Design the bracket that holds a shotcrete nozzle to the shaft that swings it. Take the nozzle's axis as datum: the shaft, 34 mm in diameter, runs parallel to it at 124 mm. A mixing chamber passes its M76 threaded tail through the bracket, rests an 85 mm shoulder on the front, and is drawn against it by four M8 screws at the corners of an 86 mm square. A nut of 102 mm goes onto the tail from behind. The concrete hose hangs there and pulls with up to 785 N, in any direction, 247 mm behind the bracket, and it jerks at every pump stroke. Spatter covers everything. 20 a year.

The hose's pull is worst towards the shaft and slanting back, square to the line from the shaft's edge to the point where the hose pulls. That point lies 257 mm behind the middle of the plate's thickness and 107 mm to the side of the shaft's edge, so the lever is 278 mm: 785 N × 0.278 m = 218 N m, which bends the plate next to the shaft, and does so at every pump stroke. Fatigue therefore decides the outline.

A disc and an eye joined by a narrow neck would leave sharp inner corners in just that place. Instead the flanks run as tangents from an eye of 56 mm to a disc of 160 mm. At the edge of the shaft the plate is then 77 mm wide. The outline has no notch there, but the weld round the shaft has its toe there, and the toe of a fillet weld endures only about 60 MPa at every stroke, in S355 as in any steel.

That toe decides the thickness. A plate of 12 mm would bear 117 MPa, about twice what its weld endures, and would crack there. This one is 20 mm thick: 218,000 / 5,130 = 42 MPa. The extra 8 mm lie on the front, so the hose nut keeps its place and the chamber stands 8 mm further forward. The chamber's designer is asked for a tail 8 mm longer, 50 mm instead of 42, so that the hose nut still draws up.

It is laser cut from S355 and welded to the shaft, whose hole is 34.2 mm. The chamber's tail gets 76.5 mm. The four M8 holes are too small for the laser in 20 mm plate, so they are drilled. Their threads are tapped in the plate itself, so no nuts crowd the hose nut, and the disc leaves about 15 mm of steel outside them.

The part in CadQuery (millimetres):

```python
"""Carrier plate. Drawn about the nozzle; the eye takes the carrier shaft, and the flanks are tangent to eye and disc."""

from math import asin, cos, degrees, radians, sin
import cadquery as cq

CARRIER_PLATE_T = 20  # for the toe of the shaft's weld; the chamber's tail, now 42 long, must become 50 to suit
CARRIER_D, CARRIER_EYE, NOZZLE_OFFSET = 34, 56, 124
CARRIER_PLATE_D = 160
TIE_BOLTS = [(a * 43, b * 43) for a in (1, -1) for b in (1, -1)]
CHAMBER_THREAD = 76


def swung(at, angle, about=(0, 0)):
    a = radians(angle)
    return about[0] + at[0] * cos(a) - at[1] * sin(a), about[1] + at[0] * sin(a) + at[1] * cos(a)


slope = degrees(asin((CARRIER_PLATE_D - CARRIER_EYE) / 2 / NOZZLE_OFFSET))
flank = [swung((0, d / 2), slope, (x, 0)) for x, d in ((0, CARRIER_PLATE_D), (-NOZZLE_OFFSET, CARRIER_EYE))]
disc_end, eye_end = [(x, -y) for x, y in flank]

result = (
    cq.Workplane("XY")
    .moveTo(*flank[0])
    .lineTo(*flank[1])
    .threePointArc((-NOZZLE_OFFSET - CARRIER_EYE / 2, 0), eye_end)
    .lineTo(*disc_end)
    .threePointArc((CARRIER_PLATE_D / 2, 0), flank[0])
    .close()
    .pushPoints([(0, 0)])
    .circle((CHAMBER_THREAD + 0.5) / 2)
    .pushPoints([(-NOZZLE_OFFSET, 0)])
    .circle((CARRIER_D + 0.2) / 2)
    .pushPoints(TIE_BOLTS)
    .circle(8 / 2)  # M8
    .extrude(CARRIER_PLATE_T)
)
```
